On each ball screw a locknut clamps two bearings against a shoulder, with a spacer on either side of them. I'd like one piece for both places: six per stage, 900 a year.

Start at the shoulder, where the screw drops from 8 to 6 mm. The 6 mm journal is 30 mm long, and its last 9 mm are threaded M6 x 0.75. The bearings are 6 mm wide each, and their inner rings are 9.1 mm outside; the shields beyond stand still. Behind the bearings is a 4.5 mm thick wall with a 14 mm bore. The locknut is 5 mm thick and 14.5 mm across its corners, so it can't enter that bore. In front is another 14 mm bore.

Axial force reaches 290 N on top of the clamping. The two faces decide whether the bearings run true.

One length has to suit both ends. The locknut must start on the thread, so 2L + 12 is at least 21 and L at least 4.5 mm. It must also end on the journal, so 2L + 17 is at most 30 and L at most 6.5 mm. The outer spacer has to reach through the 4.5 mm wall as well. At 5 mm the nut turns 0.5 mm clear of the wall.

The outside is 9 mm, which covers nearly all of the inner ring's face and stays off the shield. The bore is 6.02 mm, a close slide on the journal, with 0.3 mm chamfers at both ends.

The smallest contact is at the shoulder, between 6.6 and 8 mm diameter: about 16 mm², so 290 N adds 18 MPa. 42CrMo4 takes that and the clamping without marking. Outside, bore and one face are turned in one chucking, then the other face, with 0.1 mm left on the length. A second chucking doesn't keep the faces parallel enough for the bearings, so both are then ground to length, parallel within 0.003 mm.

The model, in OpenSCAD:

```openscad
// Bearing spacer.

$fn = 96;

DOWEL_LEAD = 0.3;
BEARING_BORE = 6;  // both bearings are 706
SPACER_D = 9;
SPACER_BORE = BEARING_BORE + 0.02;
SPACER_LENGTH = 5;

// Half section of the ring, with a 45 degree lead-in at both ends of the bore.
module spacer() {
    rotate_extrude()
        polygon([
            [SPACER_BORE / 2 + DOWEL_LEAD, 0],
            [SPACER_D / 2, 0],
            [SPACER_D / 2, SPACER_LENGTH],
            [SPACER_BORE / 2 + DOWEL_LEAD, SPACER_LENGTH],
            [SPACER_BORE / 2, SPACER_LENGTH - DOWEL_LEAD],
            [SPACER_BORE / 2, DOWEL_LEAD]
        ]);
}

spacer();
```
